Cables enter a robot's base through a steel connector panel and then lie in a loose loop that takes the waist's twist. This part holds the bundle still behind the panel, so that no movement reaches the connectors.

- Datum: the centre of the panel's back face, x to the right seen from outside, y up.
- The bundle is 35 mm thick and runs straight inward. Its bought clip has one M6 screw, which belongs at x = 29, y = −32 mm, 113 mm behind the panel.
- Free width on the panel: from a connector's cut-out at x = −2 to an earth washer at x = 54 mm.
- The part is fitted together with the panel, and goes in through the opening of 218 × 94 mm that the panel closes.
- A fitter's tug of 100 N at the clip must not bend it.
- Quantity: 300 a year.

A flat tongue standing square on the panel is enough, so there is nothing to bend. It is laser cut from 4 mm S235, 40 mm wide and 126 mm long, and its straight end is welded to the panel.

The 100 N tug acts 113 mm out, a moment of 11.3 N·m. Across 40 × 4 mm that gives 106 MPa, under half the steel's yield.

The M6 thread is tapped straight into the plate, which gives it four turns and needs no loose nut inside the base. It lies 9 mm off the middle line, so that the clip's loop comes back over the tongue. The two free corners are rounded to 6 mm because cables lie beside them.

CAD program (build123d, mm):

```python
"""Cable bracket. It stands on the back of the connector panel, and carries the clip that holds all leads in the base.
The origin is the middle of the welded end, on the underside: x = 20, y = -36 on the panel's back face.
Here x runs as on the panel, y runs inward from it, and z is up."""

import math
from typing import NamedTuple
from build123d import *

DRILL_POINT = 140


class Thread(NamedTuple):
    pitch: float
    clear: float  # clearance hole
    head: float  # ISO 4762
    key: float
    seat: float  # counterbore


M = {3: Thread(0.5, 3.4, 5.5, 2.5, 6.5), 4: Thread(0.7, 4.5, 7, 3, 8), 5: Thread(0.8, 5.5, 8.5, 4, 10),
     6: Thread(1, 6.6, 10, 5, 11), 8: Thread(1.25, 9, 13, 6, 15), 10: Thread(1.5, 11, 16, 8, 18),
     12: Thread(1.75, 13.5, 18, 10, 20), 16: Thread(2, 17.5, 24, 14, 32), 20: Thread(2.5, 22, 30, 17, 34)}
SUNK_HEAD = 2.24  # ISO 10642 head, in thread diameters


def top(z, x=0, y=0):
    return Plane((x, y, z), x_dir=(1, 0, 0), z_dir=(0, 0, 1))


def on(face, points, lift=0):
    """Places on a face."""
    return [face.location * Pos(x, y, lift) for x, y in points]


def outline(*points):
    """A closed outline through corners (x, y) or (x, y, radius)."""
    with BuildSketch() as shape:
        Polygon(*[p[:2] for p in points], align=None)
        for x, y, *radius in points:
            if radius and radius[0]:
                fillet(shape.vertices().sort_by_distance((x, y, 0))[0], radius[0])
    return shape.sketch


def turned(profile):
    """The body that a profile of (radius, z) corners sweeps about z."""
    with BuildPart() as body:
        revolve(Plane.XZ * outline(*profile), axis=Axis.Z)
    return body.part


class Holes(NamedTuple):
    """Like holes in a face. Kinds: plain, tapped, reamed, sunk. The seat is a counterbore's (diameter, depth)."""
    face: Plane
    at: list
    d: float
    depth: float
    kind: str = "plain"
    seat: tuple = (0, 0)
    pitch: float = 0  # of a fine thread
    high: float = 0  # how far metal may stand above the face

    @property
    def lead(self):
        return self.pitch or M[self.d].pitch

    @property
    def drill(self):
        """Diameter and depth of the drilled hole."""
        if self.kind == "tapped":
            return round(self.d - self.lead + 0.001, 1), self.depth + 2.5 * self.lead
        if self.kind == "reamed":
            return self.d - 0.2, self.depth + 2
        return (M[self.d].clear if self.kind == "sunk" else self.d), self.depth

    def places(self, lift=0):
        """Where the screws' heads bear."""
        return on(self.face, self.at, lift - self.seat[1])

    def waste(self):
        d, depth = self.drill
        profile = [(0, self.high)]
        if self.kind == "sunk":
            rim = SUNK_HEAD * self.d / 2
            profile += [(rim, 0), (d / 2, d / 2 - rim)]
        elif self.seat[0]:
            profile += [(self.seat[0] / 2, self.high), (self.seat[0] / 2, -self.seat[1]), (self.d / 2, -self.seat[1])]
        else:
            profile += [(self.d / 2, self.high)]
        if self.kind in ("tapped", "reamed"):
            profile += [(self.d / 2, -self.depth), (d / 2, -self.depth)]
        hole = turned([*profile, (d / 2, -depth), (0, -depth - d / 2 / math.tan(math.radians(DRILL_POINT / 2)))])
        return [place * hole for place in on(self.face, self.at)]


def machine(*cuts):
    """Cuts these features into the part that is being built."""
    add([body for feature in cuts for body in feature.waste()], mode=Mode.SUBTRACT)


CABLE_BRACKET = (40, 126, 4)
BASE_CLIP_THREAD = Holes(top(CABLE_BRACKET[2]), [(9, CABLE_BRACKET[1] - 13)], 6, CABLE_BRACKET[2] + 2, "tapped")


def plate(shape, thick, *openings):
    """A flat piece cut from sheet."""
    with BuildPart() as piece:
        with BuildSketch():
            add(shape)
            for opening in openings:
                add(opening, mode=Mode.SUBTRACT)
        extrude(amount=thick)
    return piece.part


w, length, thick = CABLE_BRACKET
with BuildPart() as bracket:
    add(plate(outline((-w / 2, 0), (w / 2, 0), (w / 2, length, 6), (-w / 2, length, 6)), thick))
    machine(BASE_CLIP_THREAD)

result = bracket.part
```
